We need 50,000 a year of the upper, label-side shell of a pluggable optical module. Datum: nose face (y), port axis (z). It meets a base at z 2.25, but ahead of y 6.0 at z 4.875, on top of the base's snout, 14.4 wide. The base has M1.6 threads at x ±6.6, y 15.6, 32.4 and 77.5; screw heads are 3.2 x 1.3. The host's cage allows 18.35 width and z 4.5 from y 34.8 to 93.3, and its flaps pull with 125 N on shoulders at y 53.6, shared with the base. Beneath lie a port 13.0 x 9.7, flange 14.2 wide at y 10.8 to 12.2, with a moulding stub on top and a 1.0 gasket behind; a slider's bridge, top z 3.4, sweeping y 23.2 to 29.8; under it a steel fibre shield 10.5 wide and 0.2 thick, on the base at z 2.25, y 21.8 to 31.2, which closes off the inside; a board 13.7 wide, face at z 2.25, with a neck 9.5 wide at y 75.9 to 80.0, where its supply copper must stay clear of the case, and a carrier 13.6 wide, face at z 2.0, both pushed up by soft pads; and an optics lid 11.8 wide, top z 3.4, y 41 to 49. From y 80.3 back the host's connector takes the board's rear edge, 16.4 wide. A 12 x 26 label goes on top. The seam must block radiation.

The cover is die cast in zinc and nickel plated: a 0.8 roof (0.65 under the label), shoulders and ribs come in one pull, and the screw holes are cored.

The bay is 12.7 wide, so a rail 0.63 wide on each side laps the board's edges by 0.5 and backs them. Two ribs 0.8 thick reach down to the carrier beside the lid, or its pad would bend the board's glued joint. Grooves outside the rails hold conductive beads.

Skirts 1.0 deep hang over the base's sides. Their front ends are the upper latch shoulders, and their rear ends stand just ahead of the base's rear wall, which backs them. The screw seats lie at z 3.05, so heads 1.3 high end 0.15 below the cage's limit. A cross slot clears the slider's bridge. Over the port's moulding stub a pocket leaves 0.6 of roof.

The bay starts at y 34.8, which leaves 0.8 of metal between its front corners and the screw seats at y 32.4. From y 34.2 only 0.2 would stand there, too thin to cast reliably.

The model, in CadQuery:

```python
"""Cover."""

import cadquery as cq

DRAFT, FINE_DRAFT = 1.0, 0.5
PLAY = 0.05
BODY_W = 18.35
BODY_TOP = 4.5
NOSE_L = 34.8
STOP_Y = NOSE_L + 48.4  # 48.2 at least
TIP_Y = STOP_Y + 10.1
SHOULDER_Y = STOP_Y - 29.6
CARD_T = 1.0
SEAM = BODY_TOP - 2.25  # the shells meet level with the card's face on the label side
CARD_Z = SEAM - CARD_T
SHOULDER_R = 0.25
TIP_LEAD_L, TIP_LEAD_H = 1.0, 0.3
NOSE_W, NOSE_H = 18.6, 12.0
SNOUT_L = 6.0
PORT_W, PORT_H = 13.2, 9.75
LIP_W, LIP_R = 14.0, 0.25
WALL, TAIL_WALL = 0.8, 0.7
COVER_BAY_W = 12.7
NECK_W, NECK_Y = 10.0, (STOP_Y - 7.3, STOP_Y - 3.3)  # the host's connector begins 2.9 before the stop
NECK_CLEAR = 0.3
BAY_Y, FIBRE_BAY_W = NOSE_L, 9.0  # leaves 0.8 of metal between the bay's front corners and the screw seats
SCREW_D = 1.6
HEAD_D = 3.2
SCREWS_Y = (15.6, NOSE_L - 2.4, NECK_Y[0] + 1.6)  # the first pair holds the cover down on the optical port
SCREWS = [(x, y) for y in SCREWS_Y for x in (-6.6, 6.6)]
SCREW_Z = SEAM + 0.8
CORD_D, CORD_X, CORD_Y = 0.6, 7.35, (NOSE_L, NECK_Y[0] - 0.9)
LABEL_W = 12.0
LABEL_L = 26.0
LABEL_Y = 61.5
STROKE = 2.0
STRIP_T = 0.5
STRIP_R = 0.5
DIP_X = 8.0
DIP_WALL = DIP_X - STRIP_T / 2 - 0.1  # outer face of the base's side wall, over which the skirts hang
BRIDGE_Y, BRIDGE_TOP = (26.2, 29.8), 3.4
FINGER_Y = BRIDGE_Y[0] - STRIP_R - STRIP_T
SLOT_Y = (FINGER_Y - STROKE - 0.2, BRIDGE_Y[1] + 0.2)
SHIELD_W = 10.5
SHIELD_T = 0.2
SHIELD_Y = (SLOT_Y[0] - 1.2, SLOT_Y[1] + 1.2)
FRAME_H = PORT_H - PLAY
CATCH_Y = 2.3
FLANGE_Y = (10.8, 12.2)
GROOVE_W, GROOVE_Y, GROOVE_LEAD = 14.9, (10.73, 13.02), 0.4
VESTIGE_W, VESTIGE_Y, VESTIGE_H = 3.6, (10.3, 12.1), 0.55  # room over the flange's gate
MT_L = 4.0
COLLAR_W = 7.0
MT_Y = CATCH_Y + 8.3
MT_END = MT_Y + MT_L
RETAINER_END = MT_END + 2.3
BOARD_Y = 46.5
CHIP_T = 0.25
DECK = SEAM - CHIP_T  # the carrier's face, on which the ribs bear
ARRAY_Y = 40.0


def block(w, ys, z0, z1, x=0, r=0.5, end_r=0, draft=DRAFT):
    """A drafted block, w wide between ys, from z0 to z1; off centre, a pair."""
    centres = [(side, sum(ys) / 2) for side in sorted({x, -x})]
    profile = cq.Sketch().push(centres).rect(w, ys[1] - ys[0]).reset()
    if r:
        profile = profile.vertices().fillet(r).reset()
    feature = cq.Workplane("XY", origin=(0, 0, z0)).placeSketch(profile).extrude(z1 - z0, taper=draft)
    if end_r:
        feature = feature.faces(">Z").edges().fillet(end_r)
    return feature


def tip_lead(z, way):
    """Slopes the tail's outer face at z, so that it finds the cage's mouth and lifts the heat sink."""
    return (
        cq.Workplane("YZ")
        .polyline([(TIP_Y - TIP_LEAD_L, z), (TIP_Y, z), (TIP_Y, z + way * TIP_LEAD_H)])
        .close()
        .extrude(BODY_W, both=True)
    )


def gasket_lead(w, z, way):
    """Slopes the groove's rear edge at z, so that the port gasket is squeezed as it slides in."""
    return block(w, (GROOVE_Y[0] + 0.1, GROOVE_Y[1] + GROOVE_LEAD), z, z + way * 1.3, r=0.6, draft=20)


def cover_blank():
    """The cover's outside, before it is hollowed."""
    lip = (
        cq.Workplane("XZ", origin=(0, 0, (NOSE_H + PORT_H) / 4))
        .rect(LIP_W, (NOSE_H - PORT_H) / 2)
        .extrude(-SNOUT_L - 1)
        .edges("|Y")
        .fillet(LIP_R)
    )
    # Seats for the screws' heads
    seats = (
        cq.Workplane("XY", origin=(0, 0, SCREW_Z))
        .pushPoints(SCREWS)
        .circle(HEAD_D / 2 + 0.1)
        .extrude(NOSE_H / 2, taper=-2)
    )
    return (
        block(NOSE_W, (SNOUT_L, NOSE_L), SEAM, NOSE_H / 2, r=0.25, end_r=0.15, draft=FINE_DRAFT)
        .union(block(BODY_W, (NOSE_L - 1, TIP_Y), SEAM, BODY_TOP))
        .union(lip)
        .cut(block(LABEL_W + 0.6, (LABEL_Y - LABEL_L / 2 - 0.3, LABEL_Y + LABEL_L / 2 + 0.3), BODY_TOP, BODY_TOP - 0.15, r=1))
        .cut(tip_lead(BODY_TOP, -1))
        .cut(seats)
    )


roof, port_roof = BODY_TOP - WALL, PORT_H / 2
skirt = DIP_WALL + 0.1
screw_holes = (
    cq.Workplane("XY", origin=(0, 0, SCREW_Z))
    .pushPoints(SCREWS)
    .circle(SCREW_D / 2 + 0.1)
    .extrude(-1)
)
cover = (
    cover_blank()
    # Port and flange groove, with a pocket for the vestige of the receptacle's gate
    .cut(block(PORT_W, (SNOUT_L - 1, FLANGE_Y[1]), SEAM, port_roof, end_r=0.3))
    .cut(block(GROOVE_W, GROOVE_Y, SEAM, port_roof + 0.3, r=0.4, end_r=0.3))
    .cut(block(VESTIGE_W, VESTIGE_Y, port_roof, FRAME_H / 2 + VESTIGE_H, end_r=0.2))
    .cut(gasket_lead(GROOVE_W - 0.1, SEAM, 1))
    .cut(block(COLLAR_W + 0.6, (GROOVE_Y[1] + 1.2, RETAINER_END), SEAM, port_roof, end_r=0.4))
    # Slot in which the slider's bridge runs, shut off from the inside by the fibre shield
    .cut(block(NOSE_W + 2, SLOT_Y, SEAM, BRIDGE_TOP + 0.15))
    .cut(block(SHIELD_W + 0.3, (SHIELD_Y[0] - 0.2, SHIELD_Y[1] + 0.2), SEAM, SEAM + SHIELD_T))
    .cut(block(FIBRE_BAY_W - 0.6, (SHIELD_Y[1] - 0.4, BAY_Y + 1), SEAM, roof, end_r=0.4))
    # Main bay; the soft pads press the board against its rails and the carrier against its two ribs; the beads' grooves lie outside the rails
    .cut(block(COVER_BAY_W, (BAY_Y, CORD_Y[1]), SEAM, roof, end_r=0.4))
    .cut(block(NECK_W - 2, (CORD_Y[1] - 2, NECK_Y[1] - 1.2), SEAM, roof, end_r=0.4))
    .union(block(WALL, (ARRAY_Y + 0.5, BOARD_Y - 0.5), roof, DECK, x=COVER_BAY_W / 2 + 0.15, r=0.2))
    .cut(block(CORD_D + 0.14, (CORD_Y[0] - 0.1, CORD_Y[1] + 0.1), SEAM, SEAM + 0.8 * CORD_D, x=CORD_X, r=0.2))
    .cut(block(BODY_W + 2, (NECK_Y[1], TIP_Y + 1), SEAM, BODY_TOP - TAIL_WALL))
    # The rear wall stands clear of the supply's copper: the case is isolated from the circuit
    .cut(block(NECK_W, (CORD_Y[1] - 1, NECK_Y[1] + 1), SEAM, SEAM + NECK_CLEAR, r=0))
    # Skirts overlap the base; their front ends are the upper latch shoulders
    .union(block(BODY_W / 2 - skirt, (SHOULDER_Y, NECK_Y[0] - PLAY), SEAM, CARD_Z, x=(BODY_W / 2 + skirt) / 2, r=SHOULDER_R))
    .cut(screw_holes)
)

result = cover
```
